When a robot's wheel axle is pressed into its two bearings, the force must not pass through the balls. Design the part between the inner rings that prevents this.

The bearings are 6005, 25 mm in the bore, with 28 mm between their facing sides. Each inner ring's face reaches out to 32 mm diameter. Between the outer rings lies a fixed ring with a 42 mm bore.

The 25 mm axle comes from the outboard side and is drawn in with up to 2 kN, while a tube supports the inboard inner ring. Your part is already inside by then, out of sight and with nothing else to hold it in line. Afterwards it turns with the axle at up to 150 rpm and must not rub. 80 a year.

Two jobs set the shape: carry 2 kN from ring to ring, and stay in line until the axle arrives.

The sleeve is turned from 6061 tube and faced to 28 mm, the same length as the fixed ring round it, so that neither bearing is loaded sideways. Its 30 mm outside bears on the inner rings only. The bore is 25.3 mm, so the axle passes freely.

A rib in the middle, 10 mm wide and 41.2 mm in diameter, rests in the 42 mm ring. It lets the sleeve drop 0.4 mm off the ring's centre at most. The 0.8 mm chamfer at the outboard mouth is larger than that, so the axle finds its way in. Once on the axle, the sleeve can stray by less than that, and the rib runs clear.

The smallest end face is about 110 mm²: 2 kN gives 18 MPa.

The part in FreeCAD (millimetres):

```python
"""Axle sleeve. Lies between the inner rings, so that the axle is pressed in against the inboard one and not through the balls; its rib keeps it in line until then."""

import FreeCAD as App
import Part
from FreeCAD import Vector

JOURNAL_D = 25
AXLE_BEARING = ("6005", JOURNAL_D, 47, 12)
PILOT_DEPTH = 5
LIP_D = 42
LIP_T = 3
BOSS_END = 60
COLLAR_R = 15


def turn(corners):
    """Revolves corners (r, z) about the z axis."""
    points = [Vector(r, 0, z) for r, z in corners]
    profile = Part.Face(Part.makePolygon(points + points[:1]))
    return profile.revolve(Vector(0, 0, 0), Vector(0, 0, 1), 360)


start, end, bore = PILOT_DEPTH + AXLE_BEARING[3], BOSS_END - LIP_T - AXLE_BEARING[3], JOURNAL_D / 2 + 0.15
middle, rib = (start + end) / 2, LIP_D / 2 - 0.4
result = turn([
    (bore, start + 0.3), (bore + 0.3, start),
    (COLLAR_R - 0.3, start), (COLLAR_R, start + 0.3),
    (COLLAR_R, middle - 5),
    (rib - 0.5, middle - 5), (rib, middle - 4.5),
    (rib, middle + 4.5), (rib - 0.5, middle + 5),
    (COLLAR_R, middle + 5),
    (COLLAR_R, end - 0.3), (COLLAR_R - 0.3, end),
    (bore + 0.8, end), (bore, end - 0.8),
])
Part.show(result)
```
